- Upper half of an IP67 switch box; carries a turning indicator under a dome. Heights run from the seam with the base.
- Base: M104x1.5 male thread from 4.7 to 13 mm; below it a 2.5 mm O-ring in a 101 mm groove, 1.5 to 4.7 mm. At 105°, 59.6 mm out, its ear has a 3.4 mm hole, 5 mm deep, for locking the cover at a fixed angle.
- Inside: switches to 20 mm high and 40 mm out; a fork 18 mm across to 49.7 mm.
- Spindle: 11.95 mm, inserted from below, with a 2 mm O-ring in an 8.8 mm groove at 55 to 57.7 mm.
- Dome: 62 mm flange at 62 mm high, on a 54x2 O-ring; four M4 screws on 70 mm at 45°, reaching 7.7 mm in.
- Nameplate: 26 mm high, curved to 55.4 mm radius, centred at 25 mm.
- A post stands 65 mm from the axis.
- Hosed down; 3,000 a year.

Three seals meet in this part, so their seats decide the shape.

- **Base:** the mouth is bored smooth to 105 mm up to 5.5 mm, and the thread starts above it. The O-ring therefore never meets the thread. It has 2.0 mm of room for its 2.5 mm cord.
- **Spindle:** a 12 mm bore through a boss 12 mm long. A cast cone opens its foot to 13.6 mm and leads the O-ring in.
- **Dome:** a cast groove 1.6 mm deep squeezes the 2 mm ring by 20 %. The M4 threads lie outside it, blind in bosses 14 mm long.

The cover is screwed home, then turned back until its ear lies over the base's. An M3 screw through the ear's thread enters the hole below as a pin. The ear reaches 63 mm from the axis, so it passes the post while turning.

Die-cast A380 gives bosses, groove and ear in one shot. For this the dome's bosses have two tapers that meet within the roof's wall: outside they widen downward, and inside they narrow all the way, from 4.7 mm in radius at 57.5 mm to 4.5 mm at the foot. A plain boss, widest at 54 mm, would be so below the roof's inside at 57.4 mm; toward the axis it would hook 0.17 mm over the die's core, which then could not draw. Walls are about 5 mm, 3.3 to 4 mm where mouth and thread are cut, and 2.9 mm under the dome's groove. The side leans 0.9° for draft and is 55.4 mm in radius at the nameplate's middle.

The model, in FreeCAD:

```python
"""Box cover. It is screwed home, then turned back until its ear lies over the base's."""

import math
import FreeCAD as App
import Part
from FreeCAD import Vector

PITCH = {3: 0.5, 4: 0.7, 5: 0.8, 6: 1, 8: 1.25}
BOX_TURN = -30
BOX_R = 56.5
BOX_SEAM = 30
BOX_TOP = 92
BOX_THREAD = 104
INDEX_ANGLE, INDEX_R, INDEX_W, INDEX_H = 135, 59.6, 6.8, (5, 7)  # ears on base and cover for the screw that clocks and locks the cover
SHAFT_D = 12
SPINDLE_BOSS = 12
DOME_PCD = 70
DOME_FLANGE_R = 31
PLATE_R = 55.4


def outline(corners):
    """A face on XZ from corners (u, v), or (u, v, radius) where they are rounded. The first is sharp."""
    points = [Vector(c[0], 0, c[1]) for c in corners]
    edges, last = [], points[0]
    for i in range(1, len(corners)):
        p = points[i]
        if len(corners[i]) == 3:
            radius = corners[i][2]
            a = (points[i - 1] - p).normalize()
            b = (points[(i + 1) % len(points)] - p).normalize()
            half = a.getAngle(b) / 2
            reach = radius / math.tan(half)
            start, end = p + a * reach, p + b * reach
            middle = p + (a + b).normalize() * (radius / math.sin(half) - radius)
            edges.append(Part.LineSegment(last, start).toShape())
            edges.append(Part.Arc(start, middle, end).toShape())
            last = end
        else:
            edges.append(Part.LineSegment(last, p).toShape())
            last = p
    edges.append(Part.LineSegment(last, points[0]).toShape())
    return Part.Face(Part.Wire(edges))


def turned(profile, at=Vector(0, 0, 0)):
    """Revolves corners (radius, height) about the Z of a place."""
    return outline(profile).revolve(Vector(0, 0, 0), Vector(0, 0, 1), 360).translated(at)


def polar(radius, angle):
    return radius * math.cos(math.radians(angle)), radius * math.sin(math.radians(angle))


def on_circle(pcd, start=45):
    return [polar(pcd / 2, start + 90 * k) for k in range(4)]


def tapped(at, size, length):
    """A hole down from a place, with its drill point, and the thread at the major diameter."""
    r = round(size - PITCH[size] + 0.01, 1) / 2
    depth = length + 2 * PITCH[size]
    return turned([(0, 0), (size / 2, 0), (size / 2, -length), (r, -length), (r, -depth), (0, -depth - 0.6 * r)], at)


def slot(x0, x1, r, z):
    return Part.Wire([
        Part.LineSegment(Vector(x0, -r, z), Vector(x1, -r, z)).toShape(),
        Part.Arc(Vector(x1, -r, z), Vector(x1 + r, 0, z), Vector(x1, r, z)).toShape(),
        Part.LineSegment(Vector(x1, r, z), Vector(x0, r, z)).toShape(),
        Part.Arc(Vector(x0, r, z), Vector(x0 - r, 0, z), Vector(x0, -r, z)).toShape(),
    ])


def index_ear(z, height, angle, root):
    r = INDEX_W / 2
    draft = height * math.tan(math.radians(1.5))
    ear = Part.makeLoft([slot(root, INDEX_R, r, z), slot(root, INDEX_R, r - draft, z + height)], True, True)
    return ear.rotated(Vector(0, 0, 0), Vector(0, 0, 1), angle)


COVER_H, COVER_MOUTH, COVER_THREAD, COVER_RELIEF = BOX_TOP - BOX_SEAM, 5.5, 14, 17.15
COVER_ROOM_R, DOME_SEAL_R, DOME_SEAL_H = BOX_THREAD / 2 - 1.4, 28, 1.6
INDEX_AT = polar(INDEX_R, INDEX_ANGLE + BOX_TURN)
COVER_HOLES = [*[tapped(Vector(u, v, COVER_H), 4, 9) for u, v in on_circle(DOME_PCD)], tapped(Vector(*INDEX_AT, INDEX_H[1]), 3, INDEX_H[1] + 1)]
machined = True

under = COVER_H - SPINDLE_BOSS
seal = [(DOME_SEAL_R + 1.5, COVER_H), (DOME_SEAL_R + 1.3, COVER_H - DOME_SEAL_H), (DOME_SEAL_R - 1.3, COVER_H - DOME_SEAL_H), (DOME_SEAL_R - 1.5, COVER_H)]
boss = [(SHAFT_D / 2 - 0.9, COVER_H), (SHAFT_D / 2 - 0.4, under + 3), (SHAFT_D / 2 + 0.8, under), (9.5, under), (10, COVER_H - 4.5, 1.5)]
cover = turned([(BOX_R, 0), (BOX_R - 0.2, 8), (PLATE_R + 0.25, 9), (PLATE_R - 0.3, 43, 6), (DOME_FLANGE_R + 1, COVER_H), *seal, *boss,
                (DOME_FLANGE_R - 0.5, COVER_H - 4.5, 3), (COVER_ROOM_R - 0.9, 41, 4), (COVER_ROOM_R, 0)])
cover = cover.fuse(index_ear(0, INDEX_H[1], INDEX_ANGLE + BOX_TURN, BOX_R))
within = Part.makeCone(42, 30, 9, Vector(0, 0, under))  # its side runs inside the roof's wall, where the bosses' two tapers meet
for u, v in on_circle(DOME_PCD):  # outside they widen down to the roof; inside they narrow from it, so that the die's core draws
    outside = turned([(0, COVER_H), (4.5, COVER_H), (4.9, COVER_H - 8), (0, COVER_H - 8)], Vector(u, v, 0)).cut(within)
    inside = turned([(0, COVER_H - 4.5), (4.7, COVER_H - 4.5), (4.5, COVER_H - 14, 1.5), (0, COVER_H - 14)], Vector(u, v, 0))
    cover = cover.fuse(outside).fuse(inside)
cover = cover.removeSplitter()
if machined:
    r = BOX_THREAD / 2
    cover = cover.cut(turned([(0, 0), (r + 0.9, 0), (r + 0.5, 0.7), (r + 0.5, COVER_MOUTH), (r, COVER_MOUTH), (r, COVER_THREAD), (r + 0.2, COVER_THREAD), (r + 0.2, COVER_RELIEF), (0, COVER_RELIEF)]))
    cover = cover.cut(Part.makeCylinder(SHAFT_D / 2, SPINDLE_BOSS, Vector(0, 0, under)))
    for hole in COVER_HOLES:
        cover = cover.cut(hole)

result = cover.removeSplitter()
Part.show(result)
```
